Wire wound directly round stator teeth would be cut by the iron's edges. Design the insulation for an end of the core; the same part should serve both ends. Heights count from the iron's end face.

- Twelve teeth, 6.2 mm wide, 30° apart. Slot liners, 0.25 mm thick, stand 2.3 mm out of the slots, whose floors are flats square to the teeth, 36.9 mm from the axis, that meet in a corner midway between two teeth.
- Each coil has four layers of 0.64 mm wire, 2.7 mm thick in all, between radii 26.8 and 35.6. The wire must not bend tighter than 1 mm.
- At the rear, a ring-shaped circuit board, 1.6 mm thick, rests on this part, centred and set in angle. Sensor leads of 1.2 mm run between coils and board.
- The rotor, 45 mm across, passes through. The shield outside leaves 76.5 mm.
- Class F winding, flame-retardant, varnished. 10,000 a year.

One moulding replaces twelve loose pieces at each end. Glass-filled PA6 in its V0 grade stays stiff under the wire's pull and resists flame.

On every tooth, a foot 6.0 mm wide stands on the iron between the liners and lifts the saddle 2.5 mm, just over their ends. The saddle is 6.7 mm wide, as wide as tooth and liners together, and rounded to 1.2 mm for the wire. Skirts, 3 mm long, reach down into the liners and close the joint behind the coils.

A flange that rises to 7 mm keeps the coil from slipping into the bore. Coil ends reach 6.5 mm above the iron. The outer wall ends at 8.5 mm, so the board lies 2 mm over the wire, with room for the sensor leads.

Three unevenly spaced keys on this wall centre the board and let it fit one way only. The tool parts at the wall's underside and draws both ways. Skirts without draft would drag in it, so theirs is 1° on each face, which thins them from 0.9 mm at the wall to 0.8 mm at their tips.

The part in CadQuery (millimetres):

```python
"""End insulator. z = 0 lies just over the liners' ends: a keyed ring wall, with a saddle, a foot and an inner flange for each tooth, and a skirt in each liner."""

import math
import cadquery as cq

DRAFT = 1
SLOTS = 12
TOOTH_W = 6.2
SLOT_FLOOR = 36.9
LINER_T = 0.25
LINER_R = 0.4
INSULATOR_T, INSULATOR_H, INSULATOR_PLAY, FOOT_H, SKIRT_L = 1, 6, 0.1, 2.5, 3
FLANGE_H = 4.5
KEY_ANGLES, KEY_W = (120, 210, 330), 3  # keys on the insulator's wall centre and clock the connection board
SADDLE_W, SADDLE_H, SADDLE_R = TOOTH_W + 2 * LINER_T, 1.3, 1.2
COIL_START = 26.8
BOARD_T = 1.6


def polar(radius, angle):
    return radius * math.cos(math.radians(angle)), radius * math.sin(math.radians(angle))


def turned(point, angle):
    (x, y), (c, s) = point, polar(1, angle)
    return x * c - y * s, x * s + y * c


def slope(angle):
    return math.tan(math.radians(angle))


TOOTH_ANGLES = [k * 360 / SLOTS for k in range(SLOTS)]

outer, inner = SLOT_FLOOR - LINER_T - INSULATOR_PLAY, COIL_START - INSULATOR_T / 2
near, half_pitch = SADDLE_W / 2 + LINER_R, 180 / SLOTS


def ring_corners(flat):
    """Corners of a polygon with a flat, at this distance from the centre, across each tooth."""
    return [turned((flat, flat * slope(half_pitch)), angle) for angle in TOOTH_ANGLES]


def skirt_corners(inset):
    """Corners of a skirt's section, drawn in by inset on every side."""
    front, rear, side = outer - inset, outer - 0.9 + inset, near + inset
    edge = [(front, side), (front, front * slope(half_pitch)), turned((front, -side), 2 * half_pitch)]
    back = [(rear, side), (rear, rear * slope(half_pitch)), turned((rear, -side), 2 * half_pitch)]
    return edge + back[::-1]


corners = ring_corners(outer + 0.3)
ring = cq.Sketch().polygon(corners + corners[:1]).vertices().fillet(7)
insulator = cq.Workplane("XY").placeSketch(ring).extrude(INSULATOR_H, taper=DRAFT)
bore = (
    cq.Workplane("XY")
    .polyline(ring_corners(outer - 0.9)).close()
    .workplane(offset=INSULATOR_H)
    .polyline(ring_corners(outer - 0.9 + INSULATOR_H * slope(DRAFT))).close()
    .loft(ruled=True)
)
insulator = insulator.cut(bore)

key = (
    cq.Workplane("XY", origin=(outer - 0.3, 0, INSULATOR_H))
    .rect(0.9, KEY_W)
    .extrude(BOARD_T, taper=DRAFT)
)
for angle in KEY_ANGLES:
    insulator = insulator.union(key.rotate((0, 0, 0), (0, 0, 1), angle))

saddle = (
    cq.Workplane("XY", origin=(inner, 0, 0))
    .box(outer - COIL_START, SADDLE_W, SADDLE_H, centered=(False, True, False))
    .edges("|X and >Z")
    .fillet(SADDLE_R)
)
flange = (
    cq.Workplane("XY", origin=(COIL_START - 0.05 - INSULATOR_T / 2, 0, 0))
    .rect(INSULATOR_T, SADDLE_W + 4.4)
    .extrude(FLANGE_H, taper=DRAFT / 2)
)
foot = (
    cq.Workplane("XY", origin=((inner + outer) / 2, 0, 0))
    .rect(outer - inner, TOOTH_W - 2 * INSULATOR_PLAY)
    .extrude(-FOOT_H, taper=2 * DRAFT)
)
skirt = (
    cq.Workplane("XY", origin=(0, 0, -SKIRT_L))
    .polyline(skirt_corners(SKIRT_L * slope(DRAFT))).close()
    .workplane(offset=SKIRT_L)
    .polyline(skirt_corners(0)).close()
    .loft(ruled=True)
)
tooth = saddle.union(flange).union(foot)
for angle in TOOTH_ANGLES:
    for feature in (tooth, skirt):
        insulator = insulator.union(feature.rotate((0, 0, 0), (0, 0, 1), angle))

result = insulator
```
